This disc turns on a chamber's floor and opens one of twenty 8 mm ports, on radius 80. Heights are from the floor.

Beneath it a PTFE seal, radius 71 to 89, 4 thick, turns with it, keyed by a 3 mm pin at radius 88 opposite the port. An 11 x 2.5 O-ring round the port and 3 mm foam, 9 wide, press it down. A fixed ring, radius 92.3 to 99.9, carries the rim at 11. The chamber's radius is 100.5.

A 48.9 mm shaft ends at 16, with M4 threads on radius 19 at 45, 135, 225 and 325°. A 45 x 2 O-ring in its side, at 12 to 14.65, seals it to the disc. Underneath go a heater mat (72 to 134 mm diameter, 1.5 thick) and a board against height 11, with M3 screws on radius 29, 120° apart. Above turns a 56 mm plate, 21.8 to 25.3, with an 18 mm boss down to 15.5.

Alcohol, xylene and hot wax must drain; -0.4 to +0.35 bar. 400 a year.

Solvents, wax and sliding seals call for 316. Nearly every face is round, so I turn it from a slice of bar and mill only the heater's pocket, the seal's grooves and the drain.

It is 196 mm across, so the rim rests on 5.7 mm of the fixed ring. The top falls from 24.5 to 22 mm toward the rim. A 10 mm wide channel leads from there to the port; its floor is at 14, so a little liquid stays in the gutter below.

Underneath, a ridge covers the seal and a lip inside centres it. Grooves up to height 6 leave 2 mm over the seal, which squeezes the foam by a third and the O-ring by a fifth.

The pocket's ceiling, at 17.5, takes the heater mat and leaves at least 5.5 mm of steel above it. A 57 mm recess sinks the turning plate, all but 0.8 mm of it. The recess has no drain, so about 2 ml of liquid stays in it, round the plate. That misses the need to drain: a groove 5 mm wide must be milled from the recess straight out to the channel, its floor falling from 21 to 20, which still leaves 2.5 mm of steel over the heater's pocket. At 0.4 bar of vacuum the disc is lifted by 1200 N, held by four countersunk M4 screws through 5 mm of steel.

CAD program (CadQuery, mm):

```python
"""Valve disc."""

import math
import cadquery as cq

CLEAR = {3: 3.4, 4: 4.5, 5: 5.5}  # ISO 273 medium clearance holes
PITCH = {3: 0.5, 4: 0.7, 5: 0.8}
RUN_OUT = 2.5  # of a tap drill, past the thread


def polar(radius, degrees):
    return radius * math.cos(math.radians(degrees)), radius * math.sin(math.radians(degrees))


def at_angles(radius, angles):
    return [polar(radius, angle) for angle in angles]


def bore(points, z, d, depth):
    """Holes that go up from z."""
    return cq.Workplane("XY", origin=(0, 0, z)).pushPoints(points).circle(d / 2).extrude(depth)


def drill(x, y, z, d, depth):
    """A blind hole that ends in the drill's point."""
    return (
        cq.Workplane("XZ", origin=(x, y, z))
        .polyline([(0, 0), (d / 2, 0), (d / 2, depth), (0, depth + 0.3 * d)])
        .close()
        .revolve(360, (0, 0, 0), (0, 1, 0))
    )


PORT_R = 80
PORT_D = 8
RING_H = 11
DISC_R, DISC_RIM, DISC_TOP, DISC_UNDER, HUB_R = 98, 22, 24.5, 17.5, 33
RECESS_R, RECESS_Z, DISC_BORE, HUB_BORE, SHAFT_TOP = 28.5, 21, 19, 49, 16
SEAL_R, SEAL_T, CHANNEL_W, CHANNEL_Z = (71, 89), 4, 10, 14
RIDGE_R, RIDGE_Z, PILOT_R, PILOT_Z = (68.5, 91), SEAL_T + 0.5, SEAL_R[0] - 0.2, 1.5  # the disc's ridge over it, and the lip that centres it
SEAL_GROOVE_Z = SEAL_T + 2
PORT_GROOVE = (10.4, 16.8)
BACKING_W = 9
BACKING_GAP = 12
DOWEL_D = 3
DOWEL_HOLE = 6.5
SEAL_DOWEL = (1 - SEAL_R[1], 0, RIDGE_Z)
DISC_SCREWS = at_angles(19, (45, 135, 225, 325))  # one is out of step, so that the disc fits one way only
SLIP_SCREWS = at_angles(29, (60, 180, 300))
PIN_PRESS = 0.02
DISC_TOP_SIDE = [(DISC_R, DISC_RIM), (RECESS_R, DISC_TOP), (RECESS_R, RECESS_Z), (DISC_BORE / 2, RECESS_Z)]
HUB_SOCKET = [(DISC_BORE / 2, SHAFT_TOP), (HUB_BORE / 2, SHAFT_TOP), (HUB_BORE / 2, RING_H + 0.8), (HUB_BORE / 2 + 0.8, RING_H)]
DISC_RIDGE = [(RIDGE_R[0], RING_H), (RIDGE_R[0], PILOT_Z), (PILOT_R, PILOT_Z), (PILOT_R, RIDGE_Z), (RIDGE_R[1], RIDGE_Z), (RIDGE_R[1], RING_H), (DISC_R, RING_H)]
CSK, SLIP_TAP = 9, 5.5


def backing(z, height, grow=0.0):
    """A round-ended arc that leaves a gap at the port."""
    r = BACKING_W / 2 + grow
    outer, inner = PORT_R + r, PORT_R - r
    x, y = polar(PORT_R, BACKING_GAP)
    dx, dy = polar(r, BACKING_GAP - 90)
    return (
        cq.Workplane("XY", origin=(0, 0, z))
        .moveTo(*polar(outer, BACKING_GAP))
        .threePointArc((-outer, 0), polar(outer, -BACKING_GAP))
        .threePointArc((x + dx, -y - dy), polar(inner, -BACKING_GAP))
        .threePointArc((-inner, 0), polar(inner, BACKING_GAP))
        .threePointArc((x + dx, y + dy), polar(outer, BACKING_GAP))
        .close()
        .extrude(height)
    )


disc = (
    cq.Workplane("XZ")
    .polyline([*DISC_RIDGE, *DISC_TOP_SIDE, *HUB_SOCKET])
    .close()
    .revolve(360, (0, 0, 0), (0, 1, 0))
)

# the heater's pocket
pocket = (
    cq.Workplane("XY", origin=(0, 0, RING_H))
    .circle(RIDGE_R[0])
    .circle(HUB_R)
    .extrude(DISC_UNDER - RING_H)
)
disc = disc.cut(pocket)

port_groove = (
    cq.Workplane("XY", origin=(PORT_R, 0, RIDGE_Z))
    .circle(PORT_GROOVE[1] / 2)
    .circle(PORT_GROOVE[0] / 2)
    .extrude(SEAL_GROOVE_Z - RIDGE_Z)
)
disc = disc.cut(backing(RIDGE_Z, SEAL_GROOVE_Z - RIDGE_Z, 0.5)).cut(port_groove)
disc = disc.cut(drill(*SEAL_DOWEL, DOWEL_D - PIN_PRESS, DOWEL_HOLE))

# drains the gutter round the rim to the port
channel = (
    cq.Workplane("XY", origin=(PORT_R + 15, 0, CHANNEL_Z))
    .slot2D(30 + CHANNEL_W, CHANNEL_W)
    .extrude(15)
)
disc = disc.cut(channel).cut(bore([(PORT_R, 0)], 0, PORT_D, CHANNEL_Z))

disc = (
    disc.copyWorkplane(cq.Workplane("XY", origin=(0, 0, RECESS_Z)))
    .pushPoints(DISC_SCREWS)
    .cskHole(CLEAR[4], CSK, 90)
)

for x, y in SLIP_SCREWS:
    disc = disc.cut(drill(x, y, RING_H, 3 - PITCH[3], SLIP_TAP + RUN_OUT))
disc = disc.cut(bore(SLIP_SCREWS, RING_H, 3, SLIP_TAP))

result = disc
```
